Inside a diving helmet, a small speaker that also serves as microphone needs a housing. The housing slides into a metal ring fixed on the wall, 50 mm in bore and 8 mm high, where an M3 set screw presses on its side 4 mm above the wall. The speaker has a flange 45 mm across and 2 mm thick, with a body up to 38 mm across and 11 mm deep behind it. A foam disc, 45 mm across and 4 mm thick, covers the flange and should end flush. Two 1.5 mm wires leave sideways, a quarter turn from the set screw, above the ring. The air is damp and salty. 200 a year.

At 200 a year a mould is hard to justify for a plain round cup, so it is turned from ABS bar and drilled once. ABS neither corrodes nor shorts the speaker's terminals.

The outside is 49.8 mm, a sliding fit in the ring. The length is 20 mm. From the front, a 45.2 mm recess 6 mm deep takes the speaker's flange and the foam flush. Behind it a 40 mm bore clears the speaker's body by 1 mm all round and leaves a 2 mm floor, 1 mm behind the body.

That bore leaves a wall of 4.9 mm where the set screw presses. The wire hole is 5 mm wide and centred 11 mm up. It therefore starts 0.5 mm above the ring and ends 0.5 mm below the flange's ledge, clear of both. The outer edges are chamfered 0.5 mm.

The model, in FreeCAD:

```python
"""Speaker cup."""

import FreeCAD as App
import Part
from FreeCAD import Vector

PLAY = 0.1
EDGE = 0.5
SPEAKER_D = 45
SPEAKER_Z = 14
SPEAKER_RING = (50, 58, 8)
CUP_L = 20
CUP_BORE = (40, 2)
WIRE_HOLE = 5
WIRE_Z = 11

wire_exit = Part.makeCylinder(
    WIRE_HOLE / 2,
    SPEAKER_D / 4,
    Vector(SPEAKER_RING[0] / 2, 0, WIRE_Z),
    Vector(-1, 0, 0),
)

cup = Part.makeCylinder(SPEAKER_RING[0] / 2 - PLAY, CUP_L)
rims = [e for e in cup.Edges if isinstance(e.Curve, Part.Circle)]
cup = cup.makeChamfer(EDGE, rims)

bore = Part.makeCylinder(CUP_BORE[0] / 2, CUP_L - CUP_BORE[1], Vector(0, 0, CUP_BORE[1]))
speaker_seat = Part.makeCylinder(
    SPEAKER_D / 2 + PLAY, CUP_L - SPEAKER_Z, Vector(0, 0, SPEAKER_Z)
)
cup = cup.cut(bore.fuse(speaker_seat)).cut(wire_exit)

result = cup.removeSplitter()
Part.show(result)
```
